The cook faces this piece: it closes the front of a countertop seasoning machine, frames the bowl recess and carries the controls.

Heights are from the counter, widths from the centre line.

- Corner posts: side faces at x ±214, to be lapped behind the front
- Base: top edge at 28
- Top sheet: underside at 451.8
- Recess: side walls' inner faces at x ±146, roof's underside at 208; the opening must be as wide and high as that
- Touch panel, 0.6 kg: cut-out 192 × 138, centred at height 350, bezel 204 × 150
- Two push buttons: 24 mm thread at x ±162, height 350, collar 28

It is wiped with wet cloths and splashed with salty sauce. Cooks lean bowls against the edges of the opening. Quantity: 500 a year.

One sheet can do all of this, so the panel is 1.2 mm 304, laser-cut with every opening in one setting and bent along both sides. The returns are 16 mm deep. They lap the posts' side faces, stiffen the long edges and put the welds behind the visible face.

The recess opening runs out through the lower edge, which leaves two legs 68 mm wide beside it. They are thin on their own, but the recess walls stand right behind their inner edges and can be welded to them. The opening's upper corners have a 2 mm radius.

Above the touch panel 33 mm of sheet remains, and 73 mm between it and the recess. The button holes are 24.3 mm, so the 24 mm threads pass freely and the 28 mm collars cover the edge.

CAD program (OpenSCAD, mm):

```openscad
// Front panel.

$fn = 96;

WIDTH = 490;
HEIGHT = 453;
SKIN = 1.2;
BEND_R = 1.5;
SKIN_BEND = SKIN + BEND_R;
POST = 31;
SIDE_X = WIDTH / 2;
SEAM_X = SIDE_X - POST;
FLOOR_Z = 28;
DECK_Z = 208;
CEILING = HEIGHT - SKIN;
RECESS = 292;
RETURN = 16;
PANEL_Z = 350;
PANEL_CUT = [192, 138];
BUTTON_X = 162;
BUTTON_HOLE = 24;
eps = 0.01;

module rounded_rectangle(size, r) {
    offset(r) offset(delta = -r) square(size, center = true);
}

// A channel's filled section, with bottom corners of radius r, up to y = top.
module channel(r, top) {
    x = SEAM_X - SKIN_BEND;
    hull() {
        for (s = [1, -1])
            translate([s * x, SKIN_BEND]) circle(r);
        translate([-x - r, SKIN_BEND])
            square([2 * (x + r), top - SKIN_BEND]);
    }
}

// A sheet between two posts, with a return that laps each of them.
module face_sheet(top) {
    translate([0, 0, FLOOR_Z])
        linear_extrude(top - FLOOR_Z)
            difference() {
                channel(SKIN_BEND, RETURN);
                channel(BEND_R, RETURN + eps);
            }
}

difference() {
    face_sheet(CEILING);
    translate([0, SKIN + eps, 0])
        rotate([90, 0, 0])
            linear_extrude(SKIN + 2 * eps) {
                rounded_rectangle([RECESS, 2 * DECK_Z], 2);
                translate([0, PANEL_Z]) rounded_rectangle(PANEL_CUT, 1);
                for (s = [1, -1])
                    translate([s * BUTTON_X, PANEL_Z])
                        circle(BUTTON_HOLE / 2 + 0.15);
            }
}
```
